A wound slot in an alternator core must be closed towards the rotor, so that neither wire nor closure can reach the air gap.

Requirements, with radii from the core's axis:

- The core is 90 mm long, with a bore radius of 120 mm. The slot mouth is 3 mm wide out to 120.8 mm, opens at 45° to 4.46 mm at 121.53 mm, then narrows to 3.96 mm at 122.26 mm.
- Folded insulating film lies across the slot from radius 123 mm outwards. It must not be torn or pushed along.
- The part goes in lengthwise from one end, past end windings that start at radius 123 mm.
- It must hold by itself if the wire settles, yet drive out for a rewind.
- It must be non-magnetic and insulating; the winding runs at about 85 °C.
- 120,000 a year, as cheap as possible.

Bamboo insulates, stands 105 °C once varnished and is cheap. It comes as kiln-dried strip with its edges already bevelled, so the only work is sawing to length.

The section is 2.5 mm thick and 4.5 mm at its widest, so it cannot pass the 3 mm mouth. Its face is 2.4 mm wide and lies 0.5 mm behind the bore. The back narrows to 3.5 mm, and the steel lips grip these rear bevels about 0.025 mm tight a side. That grip keeps the wedge from sliding, and the lips keep it from dropping back into the slot. Damp changes bamboo by more than that, so the driving force needs trying.

At 100 mm it stands 5 mm out of the core at each end. The leading end is cut at 30° to its length, taking 4.3 mm off the back. The nose therefore rides over the film, and the full section still covers the whole core.

The part in OpenSCAD (millimetres):

```openscad
// Wedge. The tooth tips grip its bevelled edges, so it stays in place if the wire behind it settles.
// X = 0 is its face, 120.5 mm from the core's axis, and X runs outwards; Z = 0 is the middle of the core's length.

$fn = 96;

STACK = 90;
MOUTH = 3;
TIP = 0.8;
WEDGE_W = 4.5;
WEDGE_T = 2.5;
WEDGE_OUT = 5;
WEDGE_SUNK = 0.5;
WEDGE_BACK = 3.5;
NOSE = 30;  // the wedge's lower end is cut at this angle, to lead it over the flaps and into the dovetail
WEDGE_L = STACK + 2 * WEDGE_OUT;
eps = 0.01;

// Corners of one side of the strip: at its face, at its widest and at its back.
face = MOUTH / 2 - TIP + WEDGE_SUNK;
wedge_side = [[0, face], [WEDGE_W / 2 - face, WEDGE_W / 2], [WEDGE_T, WEDGE_BACK / 2]];

module wedge_section() {
    polygon(concat(
        [for (p = wedge_side) [p[0], -p[1]]],
        [for (i = [len(wedge_side) - 1 : -1 : 0]) wedge_side[i]]
    ));
}

module nose_cut() {
    translate([0, 0, -WEDGE_L / 2])
        rotate([0, NOSE - 90, 0])
            translate([-eps, -WEDGE_W / 2 - eps, -WEDGE_T])
                cube([WEDGE_T / sin(NOSE) + 2 * eps, WEDGE_W + 2 * eps, WEDGE_T]);
}

module wedge() {
    difference() {
        linear_extrude(height = WEDGE_L, center = true)
            wedge_section();
        nose_cut();
    }
}

wedge();
```
